Design the base of a sealed control box on an outdoor robot. It carries the electronics and passes about 35 W of heat to the 4.8 mm aluminium belly plate that it lies flat on. No water may get in through it.

Datum: the box's middle, x across, y along.
- Walls: 128 x 366 mm outside, with M4 threads at x ±58.5, y -177, -79, 35 and 140. Their gasket runs inside these screws.
- M4 units: computer at (0, -122), screws ±51, ±26; relay (0, 50), ±46, 0; two contactors (±29, 82), ±22.5, 0; breakers (0, 113), ±46, 0.
- Power board, M3: (0, -22), screws ±50, ±41.
- Belly plate: M4 screws from below at (±25, 20) and (±25, 160).

The bay is 142 mm wide and 400 mm long. Build rate: 30 a year.

The base has to be heat path, mounting plate and seal at once. A 9.53 mm plate of 6061 does all three. It spreads the heat over its whole underside, and it is thick enough for threads that don't break through.

Every hole inside the gasket is blind. The M4 threads for the units are 6 mm deep with a core hole of 7.4 mm, which leaves 2.1 mm of metal. The four from below leave 1.8 mm. The holes are drawn flat; the point of a 3.3 mm drill goes 1.0 mm deeper, so at the thinnest 1.1 mm and 0.8 mm are left, and the holes stay blind. Thin sheet with press-in nuts would need a seal at each one.

The eight wall screws lie outside the gasket, so they may pass through. They are countersunk underneath, because a proud head would lift the plate off the belly plate and break the heat path.

The outline, 134 x 372 mm, is laser-cut and stands 3 mm proud of the walls all round. The holes are drilled and tapped in a jig from both faces, and the plate is left bare.

The part in CadQuery (millimetres):

```python
"""Control floor. The box's heat sink. Every hole inside the gasket is blind."""

import cadquery as cq

PLATE = 9.53
PITCH = {3: 0.5, 4: 0.7, 5: 0.8, 6: 1.0, 8: 1.25, 10: 1.5, 12: 1.75, 16: 2.0}  # ISO 261 coarse
CLEAR = {3: 3.4, 4: 4.5, 5: 5.5, 6: 6.6, 8: 9.0}  # ISO 273 medium
SINK = {3: 6.8, 4: 9.0, 5: 11.2, 6: 13.5}  # ISO 10642 heads
BOX = (128, 366, 94)
BOX_SCREWS = [(x, y) for x in (-58.5, 58.5) for y in (-177, -79, 35, 140)]
BOX_FEET = [(x, y) for x in (-25, 25) for y in (20, 160)]
UNITS = {"Computer": (92, 104, 48, [(0, -122)], [(x, y) for x in (-51, 51) for y in (-26, 26)]),
         "Safety relay": (80, 23, 60, [(0, 50)], [(-46, 0), (46, 0)]),
         "Contactor": (36, 36, 50, [(-29, 82), (29, 82)], [(-22.5, 0), (22.5, 0)]),
         "Breaker block": (80, 24, 24, [(0, 113)], [(-46, 0), (46, 0)])}
POWER_BOARD_Y = -22
POWER_BOARD_SCREWS = [(x, y) for x in (-50, 50) for y in (-41, 41)]


def plus(*points):
    return tuple(map(sum, zip(*points)))


def tap(body, size, points, face, depth):
    """Blind threads from the level face; depth counts along +z, and the core hole runs on."""
    core = round(size - PITCH[size] + 0.01, 1)
    core_depth = depth * (1 + 2 * PITCH[size] / abs(depth))
    holes = cq.Workplane("XY", origin=(0, 0, face)).pushPoints(points)
    return (
        body
        .cut(holes.circle(size / 2).extrude(depth))
        .cut(holes.circle(core / 2).extrude(core_depth))
    )


floor = (
    cq.Workplane("XY")
    .rect(BOX[0] + 2 * 3, BOX[1] + 2 * 3)
    .extrude(-PLATE)
    .edges("|Z")
    .fillet(5)
)

underside = cq.Workplane(cq.Plane((0, 0, -PLATE), (1, 0, 0), (0, 0, -1)))
floor = (
    floor.copyWorkplane(underside)
    .pushPoints([(x, -y) for x, y in BOX_SCREWS])
    .cskHole(CLEAR[4], SINK[4], 90)
)

floor = tap(floor, 4, [plus(at, screw) for *_, places, screws in UNITS.values() for at in places for screw in screws], 0, -6)
floor = tap(floor, 3, [plus((0, POWER_BOARD_Y), screw) for screw in POWER_BOARD_SCREWS], 0, -6)
floor = tap(floor, 4, BOX_FEET, -PLATE, 6.3)

result = floor
```
